Three levers have to turn together, and one bar couples them. A servo's link drives the bar.

Datum: the middle lever's pin, x along the row, y up. The levers' pins are at x -19, 0 and 19, y 0. The link's pivot is at (25, -9), on the bar's front.

At each lever pin a brass bush, 3.2 mm across and 2.7 mm long, is clamped by an M2 screw, and the bar turns on it. The link turns on a bush of the same kind. That bush is fixed to the bar by an M2 x 6 screw, of which 4 mm is taken up by bush and flange. The levers pass close behind the bar, so nothing may stick out at its back.

The link pulls or pushes with up to 70 N when the servo stalls. Motion is slow and dry. Make one a year.

The bushes set the thickness. They are 2.7 mm long, so a 2.28 mm sheet turns freely with 0.4 mm of play. The same sheet has to hold an M2 thread for the link's pivot. The screw reaches 2 mm into it and ends inside, clear of the levers. Stainless steel 304 holds so short a thread better than aluminium would.

The shape is a straight bar, 6.6 mm wide with round ends, plus a tail of the same width from the last eye down to (25, -9). The three eyes are 3.3 mm, or 0.1 mm over the bushes, and are drilled after laser cutting so that they run smoothly.

The link pulls about 10 mm off the row of eyes. At 70 N that bends the bar with some 0.73 N m. Across an eye the section modulus is 14.5 mm³, and bending and pull together give about 60 MPa. The link also runs some 2.5 mm in front of the bar's middle plane, which bends the bar out of its plane with 0.17 N m. Across an eye the modulus that way is only 2.9 mm³, which adds about 60 MPa. The sum of 120 MPa is still under the steel's yield of some 205 MPa. The bar is deburred, then painted with the eyes and the thread masked, as a coat of 0.05 mm would take up all the play on the bushes.

CAD program (build123d, mm):

```python
"""Tie bar."""

from build123d import *

LINK_T = 2.28
VANES_X = (-19, 0, 19)
LINK_EYE = 3.3
TIE_BAR_W = 6.6
TIE_BAR_TAIL = (6, -9)
CUT = Mode.SUBTRACT


def circles(d, places):
    """Holes in a sketch."""
    with Locations(*places):
        Circle(d / 2, mode=CUT)


TIE_BAR_PIN = (VANES_X[-1] + TIE_BAR_TAIL[0], TIE_BAR_TAIL[1])

with BuildPart() as part:
    with BuildSketch():
        SlotCenterToCenter(VANES_X[-1] - VANES_X[0], TIE_BAR_W)
        SlotCenterPoint((VANES_X[-1] + TIE_BAR_TAIL[0] / 2, TIE_BAR_TAIL[1] / 2), TIE_BAR_PIN, TIE_BAR_W)
        circles(LINK_EYE, [(x, 0) for x in VANES_X])
        circles(2, [TIE_BAR_PIN])
    extrude(amount=LINK_T)

result = part.part
```
